A spring-loaded arm keeps a mower's blade belt tight. It swings level above the deck.

- Datum: the pivot axis. The pivot hub, 28 mm in diameter and 28.5 mm long, is supplied; its underside is 29 mm below the belt's middle.
- The idler pulley's axis is 110 mm from the pivot. Its rim has a radius of 44 mm, and its core sits 19 mm below the belt's middle on an M10 bolt.
- A spring with 3.2 mm wire loops pulls 213 N, square to the arm, 160 mm from the pivot.
- The belt needs about 200 N of tension. At this pulley, that presses back with 1.53 times as much.
- A mechanic must draw the arm back with a common 1/2 inch square drive.
- One per mower, 300 a year.

The spring gives 213 × 0.160 = 34 Nm about the pivot. At the pulley this is 310 N, and 310 / 1.53 = 202 N of belt tension, as asked.

The arm is a flat S235 plate, laser-cut and 10 mm thick. That fills the height from the hub's underside to the pulley's seat, and gives the M10 bolt one diameter of thread without a nut. Bending is slight: 213 N × 50 mm at the pulley's hole gives about 4 MPa in a 40 mm wide arm.

The hub is welded into a 28.2 mm hole, with a ring of plate around it. The spring's 6.6 mm hole lies 9 mm from the edge on the side it pulls toward.

A 12.8 mm square hole takes the wrench. It sits 38 mm from the pivot and 60 degrees off the arm, over 40 mm clear of the pulley's rim, with 10 mm of plate beside it.

CAD program (build123d, mm):

```python
"""Jockey arm."""

import math
from functools import cache
from build123d import *

LEVER_T = 10
CLEAR = {3: 3.4, 4: 4.5, 5: 5.5, 6: 6.6, 8: 9, 10: 11, 12: 13, 16: 17.5}  # ISO 273 clearance holes
JOCKEY_ARM = 110
SPRING_ARM = 160
ARM_W = 40
SPRING_EYE = ARM_W / 2 - 9
SQUARE_AT = (38, 60)
SQUARE_W = 12.8
LEVER_HUB_D = 28


def outline(points, r=0):
    """A flat face through (x, y) or (x, y, corner radius)."""
    face = Face(Wire.make_polygon([p[:2] for p in points]))
    for p in points:
        if radius := p[2] if len(p) > 2 else r:
            face = face.fillet_2d(radius, [min(face.vertices(), key=lambda v: math.dist((v.X, v.Y), p[:2]))])
    return face if face.normal_at().Z > 0 else -face


def holes(plane, points, d, depth=4, mode=Mode.SUBTRACT):
    """Round holes through the wall that lies within depth of the plane."""
    extrude([plane * Pos(*p) * Face(Wire.make_circle(d / 2)) for p in points], depth, both=True, mode=mode)


@cache
def make_jockey_arm():
    with BuildPart() as part:
        with BuildSketch():
            Circle(LEVER_HUB_D / 2 + LEVER_T + 1)
            add(outline([(0, -ARM_W / 2, 0), (SPRING_ARM + 14, -ARM_W / 2, 5), (SPRING_ARM + 14, ARM_W / 2, 5), (0, ARM_W / 2, 0)]))
            with Locations(Rot(0, 0, SQUARE_AT[1]) * Pos(SQUARE_AT[0] / 2, 0)):
                SlotCenterToCenter(SQUARE_AT[0], SQUARE_W + 2 * LEVER_T)
            with Locations(Rot(0, 0, SQUARE_AT[1]) * Pos(SQUARE_AT[0], 0)):
                Rectangle(SQUARE_W, SQUARE_W, mode=Mode.SUBTRACT)
        extrude(amount=LEVER_T)
        holes(Plane.XY, [(0, 0)], LEVER_HUB_D + 0.2, LEVER_T)
        holes(Plane.XY, [(JOCKEY_ARM, 0)], 10, LEVER_T)
        holes(Plane.XY, [(SPRING_ARM, SPRING_EYE)], CLEAR[6], LEVER_T)
    return part.part


result = make_jockey_arm()
```
